A robot's serving tray slides in sideways between two columns. It needs play to do so, which leaves a gap of 1.5 mm at each end. Something must fill that gap before the screws are tightened, or they bend the tray's rim.
- Datum: midway between the two M5 screws that cross the gap, 58 to each side.
- The tray's rim is flat here and 33 high, from 20 below the screws to 13 above.
- The column's face is 139 wide at its narrowest.
- The filler goes in from above, and must go in and out with the screws only loosened.
- Each screw carries about 28 N of tray and food, besides its own clamping force.
- It shouldn't show, or cut a hand that wipes the tray. Food and cleaning water get there.
- Two to a tray, 3,600 a year.

Since the screws may be in place, the filler has to drop over them: a flat strip with two slots that open downward. It is 1.2 mm aluminium sheet, laser-cut and then tumbled so that no edge is sharp. Aluminium stands the washing without a coating, which would add to the thickness.

A strip of 1.5 mm, exactly the gap, would have no play: paint on the rim and on the column's face, about 0.07 mm on each, would leave it some 0.14 mm too thick to drop in or lift out. The 1.2 mm sheet leaves about 0.16 mm at each end, which the screws draw up without harm to the rim.

The slots are 5.5 mm wide for M5 and end at the screws' height, so the strip hangs on both screws and can't fall through. Metal lies on both sides of each screw and above it, so the rim is clamped flat against the column.

At 136 × 30 mm it stays 1.5 mm inside the column's edges on each side, and 1.5 mm inside the rim's top and bottom, where it is hardly seen. One strip over both screws is also harder to lose than two washers.

The part in build123d (millimetres):

```python
"""Tray shim. It drops over the tray's two screws, which lie on the x axis."""

from build123d import *

SIDES = (-1, 1)
CLEAR = {3: 3.4, 4: 4.5, 5: 5.5, 6: 6.6, 8: 9, 10: 10.5}  # clearance holes, by thread
SPINE_X = 58
TRAY_H = 33
SHIM, SHIM_T = (136, 30), 1.2  # a tray slides in free, and a shim fills the gap at each end: 1.5, less two coats of paint and 0.16 of play
TRAY_SCREW_Z = 20

with BuildPart() as shim:
    with BuildSketch():
        with Locations((0, TRAY_H / 2 - TRAY_SCREW_Z)):
            RectangleRounded(*SHIM, 2)
        with Locations([(s * SPINE_X, -TRAY_H / 2) for s in SIDES]):
            SlotCenterToCenter(TRAY_H, CLEAR[5], rotation=90, mode=Mode.SUBTRACT)
    extrude(amount=SHIM_T)

result = shim.part
```
